Two spur gears on the side of a robot's wrist run in grease and need a lid. Take the first gear's axis as zero, x toward the second, and depth outward from the housing's joint face.

The gears are 125 mm over their tips, 120 mm apart, and occupy depths from 2 to 20 mm. Their shafts have bearings of their own, the first gear's in the wrist body and the second's in the housing. The housing has five M6 threads, at (−76, 0), (60, ±64) and (186, ±50). Its joint face runs from x = −85 to 205; the sides taper from ±87 to ±74, and the corners are rounded to 82 and 25 mm. It also holds an O-ring in a groove about 69 mm from each gear's axis, which needs a flat face against it. Fresh grease is pumped in through an M10 × 1 nipple opposite the first gear. The lid takes knocks from workpieces, but no gear loads. Needed: 1,500 a year.

The lid only holds grease and takes knocks, so it can be light: A356, sand-cast, with a milled joint face for the O-ring.

Its room is two overlapping circles of 66.5 mm radius round the gear axes, 23 mm deep. That clears the teeth by about 3 mm at the sides and at the ends, with 2° of draft for the pattern, and leaves a flat land inside the O-ring. The roof is 8 mm thick, enough for the full 5.5 mm of the M10 × 1 nipple thread above the first gear.

The whole lid is 31 mm high. The five screws pass through solid metal outside the gear room, so they don't pierce the grease space. Their heads sink into counterbores 8 mm deep, where workpieces can't catch them. All holes are drilled from outside, and the outer edge is rounded to 5 mm.

The model, in CadQuery:

```python
"""Wrist cover. Depth runs along +y, from the joint face on y = 122; the first gear's axis is x = z = 0."""

import cadquery as cq

DRAFT = 1.5
STOCK = 3
CLEARANCE = {3: 3.4, 4: 4.5, 5: 5.5, 6: 6.6, 8: 9, 10: 11, 12: 13.5, 16: 17.5}
COUNTERBORE = {4: 8, 5: 10, 6: 11, 8: 15, 10: 18, 12: 20, 16: 26}


def left(y, x=0, z=0):
    return cq.Plane(origin=(x, y, z), xDir=(1, 0, 0), normal=(0, 1, 0))


def flipped(points):
    """The same points, for a face that looks down, left or to the rear."""
    return [(u, -v) for u, v in points]


def both_sides(points):
    return [*points, *flipped(points)]


SPUR_TIP = 2.5 * 48 / 2 + 2.5
SPUR_END = 142
SPUR_DISTANCE = 120
LEG_Y = (92, 122)
LEG_R = 85
COVER_TOP = 153
LEG = [(-LEG_R, -LEG_R - 2), (205, -74), (205, 74), (-LEG_R, LEG_R + 2)]
WRIST_COVER_SCREWS = [(-76, 0), *both_sides([(60, 64), (186, 50)])]


def wrist_cover_casting():
    face = left(LEG_Y[1] - STOCK)
    outline = (
        cq.Sketch()
        .polygon([*LEG, LEG[0]])
        .vertices("<X")
        .fillet(82)
        .reset()
        .vertices(">X")
        .fillet(25)
        .reset()
    )
    room = (
        cq.Sketch()
        .push([(0, 0), (SPUR_DISTANCE, 0)])
        .circle(SPUR_TIP + 4)
        .reset()
        .clean()
    )
    cover = (
        cq.Workplane(face)
        .placeSketch(outline)
        .extrude(COVER_TOP - LEG_Y[1] + STOCK, taper=DRAFT)
        .faces(">Y")
        .edges()
        .fillet(5)
    )
    return cover.cut(
        cq.Workplane(face)
        .placeSketch(room)
        .extrude(SPUR_END + 3 - LEG_Y[1] + STOCK, taper=2)
    )


blank = wrist_cover_casting()

# joint face
joint_stock = (
    cq.Workplane(left(LEG_Y[1] - STOCK - 1, 60))
    .rect(320, 200)
    .extrude(STOCK + 1)
)

# screw holes, then the grease port
result = (
    blank.cut(joint_stock)
    .copyWorkplane(cq.Workplane(left(COVER_TOP)))
    .pushPoints(WRIST_COVER_SCREWS)
    .cboreHole(CLEARANCE[6], COUNTERBORE[6], 8)
    .pushPoints([(0, 0)])
    .hole(10, 12)
)
```
